Job: drive a cutter's blade spindle at one seventh of the worm's speed, about 2,290 rpm, with 0.4 N m at its rating.

The worm is hardened steel, right-handed, with three starts, normal module 1, 20° pressure angle and a lead of 9.88 mm. Its pitch diameter is 10 mm, and it crosses the spindle at 90° with 16.0 mm between the axes. Taking z along the spindle from the worm's axis, the spindle has a knurled seat of 8.04 mm that ends at a shoulder at z 4. The housing's floor is at z −5, and its pocket is 26 mm across. Grease, sealed in. The worm is screwed in past the wheel at assembly. Cost matters, as 20,000 are needed a year.

Three starts and 7:1 give 21 teeth. To match the worm's lead angle the teeth are right-handed with a helix of 17.5 degrees, so the pitch diameter is 21 / cos 17.5° = 22.0 mm and the outside 24.0 mm. That leaves 1 mm to the pocket's wall.

A throated wheel would share the load better, but it needs a special hob and an exact height on the spindle. I cut a plain helical wheel with a standard hob. The price is point contact while new. The tooth force is 0.4 / 0.011 = 36 N, and phosphor bronze can bed in on the hard worm. Its life has to be tested.

The wheel is 8 mm wide, which fills the room from the shoulder to 1 mm above the floor. Bore, rim and one face are turned in one chucking, and the teeth are hobbed on that bore. The 8 mm bore is pressed on the knurl.

CAD program (FreeCAD, mm):

```python
"""Worm wheel. A right-hand helical wheel, its face from z = 0 up; z = 0 here lies 4 mm below the worm's axis."""

from math import acos, atan, cos, degrees, pi, radians, sin, tan

import FreeCAD as App
import Part
from FreeCAD import Vector


def slope(angle):
    return tan(radians(angle))


def polar(r, angle):
    return Vector(r * cos(radians(angle)), r * sin(radians(angle)), 0)


def spline(points):
    curve = Part.BSplineCurve()
    curve.interpolate(points)
    return curve.toShape()


MODULE = 1
TEETH = 21
HELIX = 17.5
PRESSURE = 20
BACKLASH = 0.1
WHEEL_PITCH_D = MODULE * TEETH / cos(radians(HELIX))
WHEEL_D = WHEEL_PITCH_D + 2 * MODULE
WHEEL_W = 8
WHEEL_BORE = 8

pressure = atan(slope(PRESSURE) / cos(radians(HELIX)))
pitch_r = WHEEL_PITCH_D / 2
base_r, root_r = pitch_r * cos(pressure), pitch_r - 1.25 * MODULE


def half_tooth(r):
    roll = acos(min(base_r / r, 1))
    return degrees(pi / 2 / TEETH - BACKLASH / 2 / pitch_r + tan(pressure) - pressure - tan(roll) + roll)


radii = [root_r, base_r, (base_r + pitch_r) / 2, pitch_r, pitch_r + MODULE / 2, WHEEL_D / 2]
edges = []
for k in range(TEETH):
    at = k * 360 / TEETH
    rising, falling = ([polar(r, at + side * half_tooth(r)) for r in radii] for side in (-1, 1))
    next_root = polar(root_r, at + 360 / TEETH - half_tooth(root_r))
    edges += [
        spline(rising),
        Part.Arc(rising[-1], polar(WHEEL_D / 2, at), falling[-1]).toShape(),
        spline(falling[::-1]),
        Part.Arc(falling[0], polar(root_r, at + 180 / TEETH), next_root).toShape(),
    ]
section = Part.Wire(edges)

axis = Part.Wire(Part.makeLine(Vector(0, 0, 0), Vector(0, 0, WHEEL_W)))
helix = Part.Wire(Part.makeHelix(2 * pi * pitch_r / slope(HELIX), WHEEL_W, pitch_r).Edges)
sweep = Part.BRepOffsetAPI.MakePipeShell(axis)
sweep.setAuxiliarySpine(helix, True, 0)
sweep.add(section)
sweep.build()
sweep.makeSolid()

wheel = sweep.shape().cut(Part.makeCylinder(WHEEL_BORE / 2, WHEEL_W + 2, Vector(0, 0, -1)))

result = wheel
Part.show(result)
```
